Carries the battery and electronics above the bilge of a bait boat. x from the centreline (starboard +), y forward from the transom, in mm.

- Four posts below, for 2.9 screws: (±20, 252), (±20, 290).
- Two supports near the battery's ends, each with a tab 10 x 3 to pass through: (±55, 338).
- M3 standoffs: (8, 249), (68, 249), (8, 299), (68, 299), (−69, 250), (−3, 250), (−63, 294), (−9, 294).
- Stuck on top: controller 34 x 58 at (47, 404), receiver 26 x 40 at (−63, 396), regulator 44 x 18 at (38, 231), fuse 12 x 26 at (−39, 392).
- On the centreline, motor and bracket, 54 wide, must lift out through this level; the shaft coupling rises into it from y 347, and a grease screw at y 316 is worked from above.
- Hull: leaves x ±92 free up to y 396, narrowing to ±72 at y 438.
- Battery: 0.9 kg, 88 N in a knock.
- Goes in before the deck; 150 a year.

Everything mounts on one level, so a flat sheet is enough. I rout it from 3 mm ABS with all its holes, because under a laser ABS melts at the edges and gives off hydrogen cyanide. ABS insulates, doesn't corrode, and glue and foam tape hold on it.

The plate is 176 mm wide and runs from y 220 to 438. From y 304 forward it is a fork with a 58 mm gap, which clears the grease screw and the coupling and lets motor and bracket through with 2 mm on either side. The two arms carry the controller, the receiver and the fuse. Toward the bow they taper with the hull to 136 mm overall, still wide enough for all three.

The supports stand under the arms, close to the battery's ends, so 3 mm is stiff enough. Their slots are 10.3 x 3.3 mm, 0.15 mm clear all round. A 3 mm cutter leaves the slots' corners round, so they are filed square to let the tabs in. Screw holes are 3.4 mm, which gives the posts some room to be off. Corners have a 5 mm radius, so the fork's root doesn't start a crack.

The model, in build123d:

```python
"""Shelf."""

from build123d import *

SHELF_T = 3
SHELF_HALF = 88
SHELF_Y = (220, 304, 396, 438)
SHELF_NOSE_HALF = 68
SHELF_GAP = 29
SHELF_SCREWS = [(x, y) for x in (-20, 20) for y in (252, 290)]
FRAME_FOOT, FRAME_TAB, TAB_PLAY = [(50, 80.55), (68, 84.2), (86, 86.9)], (10, 5), 0.15
PACK_Y = 338
BOARD_AT = (38, 274)
BOARD_HOLES = [(x, y) for x in (-30, 30) for y in (-25, 25)]
PILOT_AT = (-36, 250)
PILOT_HOLES = [(0, -33), (0, 33)]
FUSE_AT = (-36, 294)
FUSE_HOLES = [(-27, 0), (27, 0)]
CLEAR = {2.2: 2.4, 3: 3.4, 4: 4.5, 5: 5.5}


def shifted(origin, points):
    return [(origin[0] + x, origin[1] + y) for x, y in points]


STANDOFFS = shifted(BOARD_AT, BOARD_HOLES) + shifted(PILOT_AT, [(v, -u) for u, v in PILOT_HOLES]) + shifted(FUSE_AT, FUSE_HOLES)
TAB_X = FRAME_FOOT[0][0] + FRAME_TAB[0] / 2

aft, fork, waist, nose = SHELF_Y
half = [(SHELF_HALF, aft), (SHELF_HALF, waist), (SHELF_NOSE_HALF, nose), (SHELF_GAP, nose), (SHELF_GAP, fork)]
with BuildPart() as shelf:
    with BuildSketch() as outline:
        Polygon(*half, *[(-x, y) for x, y in half[::-1]], align=None)
        fillet(outline.vertices(), 5)
        with Locations(*SHELF_SCREWS, *STANDOFFS):
            Circle(CLEAR[3] / 2, mode=Mode.SUBTRACT)
        with Locations((-TAB_X, PACK_Y), (TAB_X, PACK_Y)):
            Rectangle(FRAME_TAB[0] + 2 * TAB_PLAY, SHELF_T + 2 * TAB_PLAY, mode=Mode.SUBTRACT)
    extrude(amount=SHELF_T)

result = shelf.part
```
